The lower alignment coupling of a below-knee prosthesis, fixed on the foot.

- Standard to keep: dome of 25 mm radius; above it an inverted square pyramid, 16 mm across its top, faces at 15 degrees, top 33 mm above the dome's centre.
- Mating receiver: a hollow seat on the dome, rim 39.5 mm across and 16.5 mm above the dome's centre. Four M8 screws press the faces with up to 14 kN each. It tilts 7 degrees in both directions at once.
- Underneath: an aluminium block 40 mm wide, its flat top 37 mm wide between rounded edges, a bore of 20 mm, 9.5 deep, and a 4 mm dowel standing 4 mm high, 14 mm behind the axis.
- An M10 × 16 screw of class 10.9, tightened to 55 N m, comes up through the bore and ends 1 mm above the block's top.
- Loads: 168 N m at each step, 35 N m of twist, rarely 500 N m.
- Salt and sweat; 300 a year.

Fully tilted, the receiver's rim comes down to 12.9 mm above the dome's centre. I therefore set the base at 12.5, which just keeps the rim off the block and the coupling low.

The material is stainless steel 420, tempered to a yield of about 730 MPa, since hard screw tips bear on the faces. Dome and spigot are turned in line, then the four faces are milled.

- The pyramid's root has a 3.5 mm radius, because the neck is its narrowest section.
- The base is the full 40 mm across and covers the flat's whole width of 37 mm, so the single screw holds over the widest footing. The dome's rim is rounded.
- A spigot 19.9 mm across and 9 long centres the piece and gives the M10 screw 10 mm of thread. The drilled hole ends about 4 mm below the narrowest part of the neck.
- The dowel's hole is 4.3 mm wide. The spigot locates; the dowel only sets the angle.

The part in CadQuery (millimetres):

```python
"""Foot pyramid."""

from math import atan2, cos, radians, sin, sqrt, tan
import cadquery as cq

DOME_R = 25
DOME_FLAT = 22
PYRAMID_W = 16
PYRAMID_TOP = 33
PYRAMID_ANGLE = 15
PYRAMID_CORNER_D = 20
PYRAMID_ROOT_D = 14
PYRAMID_ROOT_R = 3.5
PYRAMID_RECESS_D = 5
EDGE = 0.5
FOOT_DOME_D, FOOT_DOME_BASE, FOOT_RIM_R = 40, 12.5, 3
SPIGOT_D, SPIGOT_LENGTH, SPIGOT_PLAY = 20, 9, 0.1
STUD_D = 10
STUD_PITCH = 1.5
STUD_THREAD, STUD_DRILLED = 12.5, 15  # the hole stays well under the pyramid's neck
DOWEL_X = -14
DOWEL_CLEAR, DOWEL_ROOM = 4.3, 5  # its hole in the dome: the spigot locates, the dowel only clocks
SCREW_TURNS = (0, 90, 180, 270)


def on_dome(r):
    """Height of the dome, and of the seat that rides on it, at radius r."""
    return sqrt(DOME_R**2 - r**2)


def pyramid_half(z):
    return PYRAMID_W / 2 - (PYRAMID_TOP - z) * tan(radians(PYRAMID_ANGLE))


def drill_point(d):
    return d / 2 / tan(radians(59))


def blind_hole(d, depth, thread_d=0, thread=0):
    """A drilled hole along -z with its point, tapped to the given depth."""
    mouth = [(d / 2, -thread), (thread_d / 2, -thread), (thread_d / 2, 0)] if thread else [(d / 2, 0)]
    return (
        cq.Workplane("XZ")
        .polyline([(0, 0), (0, -depth - drill_point(d)), (d / 2, -depth), *mouth])
        .close()
        .revolve(360, (0, 0), (0, 1))
    )


def root_arc(x, angle):
    """Ends of the root fillet, on the flat and on the flank that rises from x at the given angle."""
    t = PYRAMID_ROOT_R / tan(angle / 2)
    return (x + t, DOME_FLAT), (x + t * cos(angle), DOME_FLAT + t * sin(angle))


def pyramid_flank():
    """What is cut away to leave one of the four faces."""
    out, top = DOME_R, PYRAMID_TOP + 1
    on_flat, on_flank = root_arc(pyramid_half(DOME_FLAT), radians(90 - PYRAMID_ANGLE))
    return (
        cq.Workplane("XZ")
        .moveTo(pyramid_half(top), top)
        .lineTo(out, top)
        .lineTo(out, DOME_FLAT)
        .lineTo(*on_flat)
        .tangentArcPoint(on_flank, relative=False)
        .close()
        .extrude(out, both=True)
    )


r, spigot_r, end = FOOT_DOME_D / 2, (SPIGOT_D - SPIGOT_PLAY) / 2, FOOT_DOME_BASE - SPIGOT_LENGTH
flat_r, top_r = on_dome(DOME_FLAT), PYRAMID_CORNER_D / 2

# rim fillet, tangent to the rim and to the dome
rim_x = r - FOOT_RIM_R
rim_z = sqrt((DOME_R - FOOT_RIM_R) ** 2 - rim_x**2)
dome_x = rim_x * DOME_R / (DOME_R - FOOT_RIM_R)
dome_mid = (dome_x + flat_r) / 2

# the cone that rounds the pyramid's corners
neck_r = PYRAMID_ROOT_D / 2
on_flat, on_cone = root_arc(neck_r, atan2(PYRAMID_TOP - EDGE - DOME_FLAT, top_r - neck_r))

pyramid = (
    cq.Workplane("XZ")
    .moveTo(0, end)
    .lineTo(spigot_r - EDGE, end)
    .lineTo(spigot_r, end + EDGE)
    .lineTo(spigot_r, FOOT_DOME_BASE)
    .lineTo(r, FOOT_DOME_BASE)
    .lineTo(r, rim_z)
    .tangentArcPoint((dome_x, on_dome(dome_x)), relative=False)
    .threePointArc((dome_mid, on_dome(dome_mid)), (flat_r, DOME_FLAT))
    .lineTo(*on_flat)
    .tangentArcPoint(on_cone, relative=False)
    .lineTo(top_r, PYRAMID_TOP - EDGE)
    .lineTo(top_r - EDGE, PYRAMID_TOP)
    .lineTo(PYRAMID_RECESS_D / 2, PYRAMID_TOP)
    .lineTo(0, PYRAMID_TOP - PYRAMID_RECESS_D / 2)
    .close()
    .revolve(360, (0, 0), (0, 1))
)

flank = pyramid_flank()
for turn in SCREW_TURNS:
    pyramid = pyramid.cut(flank.rotate((0, 0, 0), (0, 0, 1), turn))

stud_hole = blind_hole(STUD_D - STUD_PITCH, STUD_DRILLED, STUD_D, STUD_THREAD)
dowel_hole = blind_hole(DOWEL_CLEAR, DOWEL_ROOM)
pyramid = pyramid.cut(stud_hole.rotate((0, 0, 0), (1, 0, 0), 180).translate((0, 0, end)))
pyramid = pyramid.cut(dowel_hole.rotate((0, 0, 0), (1, 0, 0), 180).translate((DOWEL_X, 0, FOOT_DOME_BASE)))

result = pyramid
```
